Two belt drives run on the outer cheek of a robot's wrist, and they need a cover that also carries the outer end of one shaft. Take the cheek's face as height 0 and that shaft's axis as (0, 0).

The cheek's outline runs round two circles: radius 84 at (0, 0) and radius 60 at (-187.5, 0). It has M6 threads at (-236, 0), (-179, ±51), (-20, ±70) and (73.5, 0), and 6 mm dowels at (-85, 62) and (46, -57).

The shaft's bearing is a 6804 (20 x 32 x 7), from 66 to 73 mm up, and its outer ring must slide. The second shaft ends 69 mm up. The outer belt pulls 390 N at peak. Its tension roller swings about a screw at (-66, -40) and is set with a key 10 mm from that screw, and that can only be done once the cover supports the shaft. A cable tie mount with an M5 screw goes on top at (-40, 0). Dust must stay out. We make 300 a year.

The bearing's place matters most, because the cover holds a belt-loaded shaft in line. The dowel at (46, -57), nearer the bearing, gets a round hole. The far one stands in a 6 x 8 mm slot that points at it, so it only stops the cover turning and their distance may be 1 mm out.

I sand-cast the cover in A356 on a core, with 6 mm walls that follow the cheek's outline and lean in by 2° for draft. The roof's underside is 72 mm up, 3 mm above the second shaft's end. A boss hangs from it for the bearing, in a 32.01 mm seat that lets the ring slide. The seat's floor is 73.3 mm up, because a floor at 73 mm would stand right against the ring and leave it no room to slide outward. This one leaves it 0.3 mm.

Six pillars take the M6 screws. Their heads sit 38 mm up, deep inside the pillars, so 50 mm screws are enough for a cover 79 mm high. A 28 mm port above the roller lets a key in and is then capped. The tie mount has its thread in the roof.

The part in build123d (millimetres):

```python
"""Belt cover. The cheek's face is at z = 90, so heights above it are z - 90."""

import math
from functools import cache
from typing import NamedTuple
from build123d import *

class Screws(NamedTuple):
    """A screwed joint: places in the joint face, thread, screw length and the thickness that is clamped."""
    places: tuple
    size: int
    length: int
    grip: float

    @property
    def depth(self):
        return self.length - self.grip + 2 * PITCH[self.size]


class Belt(NamedTuple):
    """An AT5 belt drive along x. The belt goes on slack, and a flanged roller inside it takes up the rest. The pulleys start at z = lift."""
    teeth: tuple
    centres: float
    width: float
    face: float
    lift: float
    roller: tuple
    screw_length: int

    @property
    def screw(self):
        return Screws((polar(ECCENTRIC, 0, self.roller),), 6, self.screw_length, self.lift + self.face - 6)


def polar(radius, angle, centre=(0, 0)):
    return centre[0] + radius * math.cos(math.radians(angle)), centre[1] + radius * math.sin(math.radians(angle))


def from_below(places):
    return [(x, -y) for x, y in places]


def up(z, x=0, y=0):
    return Plane((x, y, z), (1, 0, 0), (0, 0, 1))


def down(z, x=0, y=0):
    return Plane((x, y, z), (1, 0, 0), (0, 0, -1))


def aimed(at, place, target):
    """The face with its origin at place, and its x toward target."""
    origin = at.from_local_coords(place)
    return Plane(origin, at.from_local_coords(target) - origin, at.z_dir)


PITCH = {3: 0.5, 4: 0.7, 5: 0.8, 6: 1, 8: 1.25, 10: 1.5, 12: 1.75, 16: 2, 20: 2.5, 24: 3}
CLEARANCE = {3: 3.4, 4: 4.5, 5: 5.5, 6: 6.6, 8: 9, 10: 11, 12: 13.5, 16: 17.5, 20: 22, 24: 25}
COUNTERBORE = {4: 8, 5: 10, 6: 11, 8: 15, 10: 18, 12: 20, 16: 26, 20: 33}
CENTRE = ((0, 0),)
TIGHT = 0.01
LEAD = 0.5
PIN_DEPTH = 12
DRAFT = 2
PIN_SLOT = 2  # a dowel that only stops a piece from turning stands in a slot, this much longer than wide
B6002 = (15, 32, 9)
B6004 = (20, 42, 12)
B6804 = (20, 32, 7)
B61911 = (55, 80, 13)
SEAT_6002, SEAT_6004, SEAT_6804, PINION_SEAT = (outside + TIGHT for _, outside, _ in (B6002, B6004, B6804, B61911))  # H6: these outer rings slide
ECCENTRIC = 4
CHEEK_FACE = 90
J5_CROSS = -187.5
CHEEK = (J5_CROSS, 0, 60), (0, 0, 84)  # x, y and radius of its ends
OUTER_BELT = 128
J5_BELT = Belt((44, 44), -J5_CROSS, 25, 28, OUTER_BELT - CHEEK_FACE, (62, 40), 70)
OUTER_BELT_END = OUTER_BELT + J5_BELT.face
COVER_TOP, COVER_WALL, COVER_ROOF, COVER_TIE_X = 169, 6, 162, -40
COVER_PORT = 28, 7  # the outer belt is tensioned through it, once the cover carries the shaft
COVER_SCREWS = Screws(((-236, 0), (-179, 51), (-179, -51), (-20, 70), (-20, -70), (73.5, 0)), 6, 50, 38)
COVER_PINS, COVER_PIN = ((-85, 62), (46, -57)), 6
COVER_BOSS, COVER_BOSSES = 32, ((-244, 0), (81.5, 0), (-86, 70), (51, -63), *((x, side * y) for x, y in ((-180, 59), (-21, 78)) for side in (1, -1)))
TIE_SCREW = Screws(CENTRE, 5, 10, 3)


def post(d, z0, z1, places=CENTRE, at=Plane.XY, draft=0, mode=Mode.ADD):
    """Round bosses or holes, d across at z1; with draft they widen toward z0."""
    root = d / 2 + abs(z1 - z0) * math.tan(math.radians(draft))
    way = Plane((0, 0, z0), (1, 0, 0), (0, 0, z1 - z0))
    one = Solid.make_cone(root, d / 2, abs(z1 - z0), way) if draft else Solid.make_cylinder(d / 2, abs(z1 - z0), way)
    add([at * Pos(*p) * one for p in places], mode=mode, clean=False)


def spun(points, at=Plane.XY):
    """The outline (radius, z), revolved."""
    return at * Solid.revolve(Face(Wire.make_polygon([(r, 0, z) for r, z in points])), 360, Axis.Z)


def sink(at, outline, places):
    tool = spun(outline)
    add([at * Pos(*p) * tool for p in places], mode=Mode.SUBTRACT, clean=False)


def spot_face(at, d, places=CENTRE, above=12):
    post(d, 0, above, places, at, mode=Mode.SUBTRACT)


def drilled(at, d, depth, places=CENTRE):
    post(d, -depth, 1, places, at, mode=Mode.SUBTRACT)


def bored(at, d, depth, places=CENTRE):
    """A seat with a lead-in chamfer."""
    sink(at, [(0, -depth), (d / 2, -depth), (d / 2, -LEAD), (d / 2 + 2 * LEAD, LEAD), (0, LEAD)], places)


def pin_slot(at, d, depth):
    """A dowel's slot along x, with a lead-in chamfer."""
    with BuildSketch(at.offset(LEAD)) as mouth:
        SlotCenterToCenter(PIN_SLOT, d + 4 * LEAD)
    extrude(mouth.sketch, amount=-2 * LEAD, taper=45, mode=Mode.SUBTRACT, clean=False)
    with BuildSketch(at) as slot:
        SlotCenterToCenter(PIN_SLOT, d)
    extrude(slot.sketch, amount=-depth, mode=Mode.SUBTRACT, clean=False)


def cleared(at, screws, counterbore=0):
    """Clearance holes from the joint face up to the heads, and counterbores above them."""
    r, head = CLEARANCE[screws.size] / 2, COUNTERBORE.get(screws.size, 0) / 2
    top = [(r, screws.grip), (head, screws.grip), (head, screws.grip + counterbore)] if counterbore else [(r, screws.grip + 1)]
    sink(at, [(0, -1), (r, -1), *top, (0, top[-1][1])], screws.places)


def belt_line(circles, z, more=0):
    """The outline round circles (x, y, radius) that follow each other anticlockwise, that much outside them."""
    pairs = list(zip(circles, (*circles[1:], circles[0])))
    normals = [math.degrees(math.atan2(b[1] - a[1], b[0] - a[0]) - math.acos((a[2] - b[2]) / math.dist(a[:2], b[:2]))) for a, b in pairs]
    spot = lambda circle, angle: (*polar(circle[2] + more, angle, circle), z)
    return Wire([edge for (a, b), first, last in zip(pairs, normals[-1:] + normals, normals) for edge in (
        Edge.make_three_point_arc(spot(a, first), spot(a, first + (last - first) % 360 / 2), spot(a, last)), Edge.make_line(spot(a, last), spot(b, last)))])


def softened(solid, radius, way=1, axis=Axis.Z):
    """The solid with the edges of its last face along that axis rounded."""
    return solid.fillet(radius, solid.faces().sort_by(axis)[-1 if way > 0 else 0].edges())


BEARING_RELIEF = 27
RING_FLOAT = 0.3  # room for the bearing's outer ring to slide outward


def cover_body(inset, z0, z1, radius):
    lean = lambda z: inset + (z - CHEEK_FACE) * math.tan(math.radians(DRAFT))
    return softened(Solid.make_loft([belt_line(CHEEK, z, -lean(z)) for z in (z0, z1)], ruled=True), radius)


COVER_BEARING, COVER_TIE_FACE, COVER_PORT_FACE = OUTER_BELT_END, up(COVER_TOP, COVER_TIE_X), up(COVER_TOP, *(-v for v in J5_BELT.screw.places[0]))
COVER_SLOT_FACE = aimed(down(CHEEK_FACE), *from_below(COVER_PINS))


@cache
def cover_outside():
    return cover_body(0, CHEEK_FACE - 3, COVER_TOP, 16)


@cache
def cover_room():
    with BuildPart() as part:
        add(cover_body(COVER_WALL, CHEEK_FACE - 20, COVER_ROOF, 11))
        post(COVER_BOSS, COVER_TOP, CHEEK_FACE - 21, COVER_BOSSES, draft=1, mode=Mode.SUBTRACT)
        post(44, COVER_TOP, COVER_BEARING + 1, draft=10, mode=Mode.SUBTRACT)
    return part.part


with BuildPart() as part:
    add(cover_outside())
    add(cover_room(), mode=Mode.SUBTRACT)
    spot_face(down(CHEEK_FACE), 600)
    bored(down(COVER_BEARING + 1), SEAT_6804, B6804[2] - 1 + RING_FLOAT)
    drilled(down(COVER_BEARING), BEARING_RELIEF, B6804[2] + 1)
    bored(down(CHEEK_FACE), COVER_PIN, PIN_DEPTH, from_below(COVER_PINS[1:]))
    pin_slot(COVER_SLOT_FACE, COVER_PIN, PIN_DEPTH)
    cleared(up(CHEEK_FACE), COVER_SCREWS, COVER_TOP - CHEEK_FACE)
    drilled(COVER_TIE_FACE, TIE_SCREW.size, COVER_TOP - COVER_ROOF)
    bored(COVER_PORT_FACE, COVER_PORT[0], COVER_PORT[1] + 1)

result = part.part
```
